- Outer crosspiece of a screw-driven lifting linkage. It joins the linkage's two sides and ties them to a pair of rods.
- Datum: block centre, x along the screw, y across.
- Rods of 6.30 mm lie along x at y = ±16.5, z = 3.6, and end in this block. They may be notched. They must be held against 1.65 kN each and come out for service.
- Link pins of 6.38 mm enter the end faces at y = ±30.5, on the y axis. Each takes up to 750 N along x, 8.7 mm out from the face.
- A 9.475 mm screw turns on the x axis and must not touch.
- A 14 mm collar on that screw, with pin ends sweeping 15 mm, stops against this block at x = 5.9 with 3.3 kN.
- Height available: 19 mm. 3,000 a year.

I make this a 17.8 mm square bar of 6061-T6, 61 mm long, milled and anodised black. The screw passes through a 9.8 mm hole. A recess 15.5 mm across and 3 mm deep puts the stop face at x = 5.9 and clears the collar's pin ends.

The pin holes are 9.5 mm deep with flat floors, so each pin is pressed home to a known depth. That leaves 1.35 mm to the rod bores, so they can't go much deeper.

A set screw over each rod would have only 2.15 mm of thread above the bore. Instead, two 4 mm spring pins pass beside each rod, 4.1 mm from its axis, and key into notches. Their holes are blind, 8.7 mm deep, and a 2.5 mm hole from the opposite face lets a punch drive each pin out again.

The part in OpenSCAD (millimetres):

```openscad
// End block.

$fn = 96;

BORE = 6.35;  // holes for the link pins, reamed 1/4 inch
PLAY = 0.05;
BREAK = 0.3;  // chamfers of edges
BORE_BREAK = 0.2;  // chamfers of bores
INNER_Y = 30.5;  // end faces, from the middle
PIN_DEPTH = 9.5;  // a link pin is pressed to the flat floor of its hole
BLOCK = 17.8;  // square
ROD_Y = 16.5;
ROD_Z = 3.6;
ROD_D = BORE - PLAY;  // a push fit in the bores that lock it, which are reamed to this size
LOCK_D = 4;
LOCK_X = 3;
LOCK_Y = 12.4;
LOCK_HOLE = 8.7;
PUNCH_D = 2.5;  // holes from the far face, through which a punch drives the lock pins out
PUNCH_Y = 11.25;
SHANK_HOLE = 9.8;  // the screw passes freely
RECESS_D = 15.5;  // clears the cross pin's ends
RECESS_DEPTH = 3;  // the screw's collar lands on its floor

eps = 0.01;

// A box with all its edges chamfered.
module chamfered_box(size, c) {
    hull() {
        cube(size - [0, 2 * c, 2 * c], center = true);
        cube(size - [2 * c, 0, 2 * c], center = true);
        cube(size - [2 * c, 2 * c, 0], center = true);
    }
}

// A hole down from the origin, with a chamfered mouth.
module hole(d, depth, c = 0) {
    translate([0, 0, -depth])
        cylinder(d = d, h = depth + eps);
    if (c > 0)
        translate([0, 0, -c])
            cylinder(d1 = d, d2 = d + 2 * (c + eps), h = c + eps);
}

difference() {
    chamfered_box([BLOCK, 2 * INNER_Y, BLOCK], BREAK);

    // screw shank
    translate([-BLOCK / 2, 0, 0])
        rotate([0, -90, 0])
            hole(SHANK_HOLE, BLOCK, BORE_BREAK);

    // rods, bored through and chamfered at both faces
    for (side = [0, 1], y = [-ROD_Y, ROD_Y])
        mirror([side, 0, 0])
            translate([BLOCK / 2, y, ROD_Z])
                rotate([0, 90, 0])
                    hole(ROD_D, BLOCK / 2 + eps, BORE_BREAK);

    // lock pins
    for (x = [-LOCK_X, LOCK_X], y = [-LOCK_Y, LOCK_Y])
        translate([x, y, BLOCK / 2])
            hole(LOCK_D, LOCK_HOLE, BORE_BREAK);

    // link pins
    for (side = [0, 1])
        mirror([0, side, 0])
            translate([0, INNER_Y, 0])
                rotate([-90, 0, 0])
                    hole(BORE, PIN_DEPTH, BORE_BREAK);

    // recess
    translate([BLOCK / 2, 0, 0])
        rotate([0, 90, 0])
            hole(RECESS_D, RECESS_DEPTH, BORE_BREAK);

    // punch holes, which open into the floors of the lock holes
    for (x = [-LOCK_X, LOCK_X], y = [-PUNCH_Y, PUNCH_Y])
        translate([x, y, -BLOCK / 2])
            mirror([0, 0, 1])
                hole(PUNCH_D, BLOCK - LOCK_HOLE + eps);
}
```
